A prosthetic forearm hangs from its cuff by two elbow pivots, and each pivot needs a firm anchor in the forearm's printed resin ear. The ear is 8.5 mm thick with a boss 26 mm across; take its arm-side face as datum, past which nothing may stand, because the socket lies there. From the outside comes a steel post with a 7.9 mm pilot that enters 2 mm deep, and an M4 screw through it whose tip stops 1.2 mm above the datum. On one side of the arm a cord guide with a 15 mm bore also sits on the part, from 5.7 to 8.4 mm, and must be free to turn. The cord can load that guide with up to 590 N across the axis, and the post can bring 350 N, 11 mm above the datum. The pivot gets wet. Yearly need: 200.

Resin would creep under a screw that has to stay tight, so the thread goes into metal. Aluminium is light and strong enough here; the part is turned, and bare 6061 stands fresh water.

The shank is 14.9 mm, which leaves 0.1 mm in the guide's bore and the same for adhesive in the ear. Where the guide takes up the outer end, about 4.5 mm of shank is left in the resin: 590 / (15 × 4.5) = 9 MPa of mean bearing pressure.

A flange of 21 × 1.2 mm lies on the arm side. The hub can't be drawn out through the ear, even if the bond lets go. The post tips the hub with 350 × 7.6 = 2.7 N m, about 4 MPa on the bonded ring under the flange. The outer end has an 8 mm counterbore, 2 mm deep, which centres the post so that the screw only clamps. The M4 thread runs right through and gives the screw 5.3 mm of engagement.

The part in CadQuery (millimetres):

```python
"""Elbow hub."""

import cadquery as cq

M4 = 4
RUN = 0.1  # play of a running or bonded fit
LEAD_IN = 0.3
EAR_IN, EAR_OUT = 31, 39.5
HUB_D, HUB_HEAD_D, HUB_HEAD_T = 15, 21, 1.2
POST_D = 8
POST_PILOT = 2


def turned(profile):
    """A solid of revolution about z from corners (r, z)."""
    return cq.Workplane("XZ").polyline(profile).close().revolve(360, (0, 0), (0, 1))


def headed(head_d, head_t, d, length):
    """Half section of a pin with a flat head on z = 0."""
    return [(0, 0), (head_d / 2 - LEAD_IN, 0), (head_d / 2, LEAD_IN), (head_d / 2, head_t), (d / 2, head_t), (d / 2, length - LEAD_IN), (d / 2 - LEAD_IN, length), (0, length)]


HUB_L = EAR_OUT - EAR_IN
ELBOW_HUB = headed(HUB_HEAD_D, HUB_HEAD_T, HUB_D - RUN, HUB_L)

hub = (
    turned(ELBOW_HUB)
    .faces(">Z")
    .workplane(origin=(0, 0, HUB_L))
    .cboreHole(M4, POST_D, POST_PILOT)
)

result = hub
```
